- Holds a gearmotor at a distance from its mounting plate, so that a shaft coupling fits between them.
- Datum: the plate's face. The motor's face must stand 54 mm from it.
- The plate has a 50 mm bore and four M5 threads on a 70 mm circle.
- The motor has a 60 mm square flange, a 50 mm spigot 3 mm long, and 5.5 mm holes on the same circle.
- The coupling is 40 mm in diameter and turns.
- Another motor's side lies 32 mm from the axis.
- The 2.4 kg motor hangs out level, and the coupling passes up to 12 N m.
- Dry room inside a robot's elbow. But the plate's bore opens to a gear room with oil or fluid grease, which must not get out through the bell.
- Quantity: 1,500 a year.

Motor and shaft have to stay in line across a 54 mm gap. The bell has a 3 mm spigot for the plate at one end and a 50 mm seat for the motor at the other.

It is milled from 60 mm square bar in 6061. That matches the motor's flange and leaves 2 mm to the next motor. The loads are small, so a solid block with a hole through it is more than strong enough, and it needs no mould.

The 44 mm bore clears the coupling by 2 mm all round. Four plain 5.5 mm holes run the whole length through the corners. Long M5 screws therefore clamp motor, bell and plate together, and the bell needs no threads. The holes keep 2.5 mm of metal to the outside.

Oil from the gear room reaches the bore, so the wall has no windows. Both end faces get a film of flange sealant, and the screws a threadlocker that also seals their threads.

The part in build123d (millimetres):

```python
"""Motor bell."""

import math
from collections import namedtuple
from build123d import *

SLIP = 0.04
LEAD_IN = 0.5
CLEAR = {3: 3.4, 4: 4.5, 5: 5.5, 6: 6.6, 8: 9, 10: 11, 12: 13.5, 16: 18}  # ISO 273
CENTRE = [(0, 0)]
CUT = Mode.SUBTRACT


def polar(radius, angle, centre=(0, 0)):
    return centre[0] + radius * math.cos(math.radians(angle)), centre[1] + radius * math.sin(math.radians(angle))


def ring(pcd, count, start=0, centre=(0, 0)):
    return [polar(pcd / 2, start + 360 * k / count, centre) for k in range(count)]


def swung(places, angle, centre=(0, 0)):
    """Spots or circles turned about the origin, then moved to a centre."""
    c, s = polar(1, angle)
    return [(centre[0] + a * c - b * s, centre[1] + a * s + b * c, *rest) for a, b, *rest in places]


def point(side, spot, level):
    """A spot is (y, z) across X, (x, z) across Y and (x, y) across Z; the level lies along that axis. An angle is the side +X, turned about Z; a rotation is +Z, turned by it."""
    a, b = spot
    if isinstance(side, Location):
        return (side * Pos(a, b, level)).position
    if not isinstance(side, str):
        return Vector(*swung([(level, a)], side)[0], b)
    return Vector({"X": (level, a, b), "Y": (a, level, b), "Z": (a, b, level)}[side[-1]])


def way(side):
    return point(side, (0, 0), -1 if side in ("-X", "-Y", "-Z") else 1)


def rising(side):
    """The way in which a side's levels grow."""
    return point(side, (0, 0), 1)


def plane(side, spot=(0, 0), level=0):
    return Plane(point(side, spot, level), point(side, (1, 0), 0), way(side))


def on(side, spot=(0, 0), level=0):
    """The place of a piece whose Z points to that side."""
    return plane(side, spot, level).location


def arcs(circles):
    """Start, middle and end of each arc of a taut band round circles (a, b, r), counter-clockwise; a negative radius is a hollow."""
    normals = []
    for (a, b, r), (c, d, s) in zip(circles, circles[1:] + circles[:1]):
        normals.append(math.degrees(math.atan2(d - b, c - a) - math.acos((r - s) / math.hypot(c - a, d - b))))
    found = []
    for (a, b, r), start, end in zip(circles, normals[-1:] + normals, normals):
        turn = (end - start) % 360 if r > 0 else -((start - end) % 360)
        found.append([polar(r, start + turn * part, (a, b)) for part in (0, 0.5, 1)])
    return found


def band(axis, circles, level):
    """The face inside that band, across an axis."""
    if len(circles) == 1:
        return Face(Wire.make_circle(circles[0][2], plane(axis, circles[0][:2], level)))
    corners = [[point(axis, p, level) for p in arc] for arc in arcs(circles)]
    edges = []
    for arc, following in zip(corners, corners[1:] + corners[:1]):
        if (arc[0] - arc[2]).length > 1e-6:
            edges.append(Edge.make_three_point_arc(*arc))
        edges.append(Edge.make_line(arc[2], following[0]))
    return Face(Wire(edges))


def pad(axis, circles, start, end, mode=Mode.ADD):
    extrude(band(axis, circles, start), end - start, dir=rising(axis), mode=mode)


def spun(axis, profile, spot=(0, 0), mode=Mode.ADD):
    """A revolve of a closed profile of (radius, level) or (radius, level, fillet)."""
    wire = Wire.make_polygon([point(axis, (spot[0] + p[0], spot[1]), p[1]) for p in profile])
    section = Face(wire)
    for r, level, *radius in profile:
        if radius:
            corner = section.vertices().sort_by_distance(point(axis, (spot[0] + r, spot[1]), level))[0]
            section = section.fillet_2d(radius[0], [corner])
    revolve(section, Axis(point(axis, spot, 0), way(axis)), mode=mode)


Cut = namedtuple("Cut", "kind name where d top floor cored pitch", defaults=[0])


def spigot(name, d, top, floor, cleared):
    """A face, cleared to a diameter, round a pilot that stays."""
    return Cut("spigot", name, CENTRE, d, top, floor, cleared)


def recess(name, spots, d, top, floor, cored=0):
    """A round room; cored is the diameter of a hole that is there already."""
    return Cut("recess", name, spots, d, top, floor, cored)


def seat(name, spots, d, top, floor, cored=0):
    """A fine bore (H7 on its size) with a lead-in."""
    return Cut("seat", name, spots, d, top, floor, cored)


def drilled(name, spots, d, top, floor):
    return Cut("drill", name, spots, d, top, floor, 0)


def pilot_hole(cut):
    """Diameter and full depth of the drilled hole under a cut."""
    depth = abs(cut.top - cut.floor)
    if cut.kind == "tap":
        return round(cut.d - cut.pitch, 1), depth + 3 * cut.pitch
    return round(cut.d, 1) - 0.15 if cut.kind == "ream" else cut.d, depth


def hole_tool(cut):
    """What a round cut takes away, from z = 0 downward."""
    r, depth = cut.d / 2, abs(cut.top - cut.floor)
    wall = [(r + LEAD_IN, 0), (r, -LEAD_IN), (r, -depth)] if cut.kind == "seat" else [(r, 0), (r, -depth)]
    tip = -depth
    if cut.kind in ("drill", "tap", "ream"):
        core, deep = pilot_hole(cut)
        wall += [(core / 2, -depth), (core / 2, -deep)] if deep > depth else []
        tip = -deep - core / 2 * math.tan(math.radians(20))
    return Solid.revolve(Face(Wire.make_polygon([(x, 0, z) for x, z in [(0, 0), *wall, (0, tip)]])), 360, Axis.Z)


def machine(cuts):
    """Takes the cuts of each side from the piece that is being built."""
    for side, listed in cuts.items():
        for cut in listed:
            if cut.kind in ("face", "pocket"):
                pad(side, cut.where, cut.top, cut.floor, CUT)
            elif cut.kind == "spigot":
                lead = math.copysign(LEAD_IN, cut.floor - cut.top)
                spun(side, [(cut.d / 2 - LEAD_IN, cut.top), (cut.d / 2, cut.top + lead), (cut.d / 2, cut.floor), (cut.cored / 2, cut.floor), (cut.cored / 2, cut.top)], mode=CUT)
            elif cut.kind == "chamfer":
                start, end = (point(side, spot, cut.top) for spot in cut.where)
                corners = [Plane(start, way(side), end - start).from_local_coords(p) for p in ring(2 * abs(cut.top - cut.floor), 4)]
                add(Solid.extrude(Face(Wire.make_polygon(corners)), end - start), mode=CUT)
            else:
                tool = hole_tool(cut)
                add([on(side, spot, cut.top) * tool for spot in cut.where], mode=CUT, clean=False)


def machined(casting, cores, *cut_lists):
    with BuildPart() as piece:
        add(casting)
        for core in cores:
            add(core, mode=CUT)
        for cuts in cut_lists:
            machine(cuts)
    return piece.part


def block(lo, hi):
    return Solid.make_box(*(b - a for a, b in zip(lo, hi)), Plane(lo))


BELL_H = 54
GEARMOTOR_SPOTS = ring(70, 4, 45)
GEARMOTOR_PILOT = 50
BELL_BLOCK = (-30, -30, -3), (30, 30, BELL_H)
BELL_CUTS = {"+Z": [seat("motor pilot", CENTRE, GEARMOTOR_PILOT, BELL_H, BELL_H - 4), recess("coupling room", CENTRE, 44, BELL_H - 4, -4),
                    drilled("screw holes", GEARMOTOR_SPOTS, CLEAR[5], BELL_H, -1)],
             "-Z": [spigot("pilot", GEARMOTOR_PILOT - SLIP, -3, 0, 92)]}

result = machined(block(*BELL_BLOCK), [], BELL_CUTS)
```
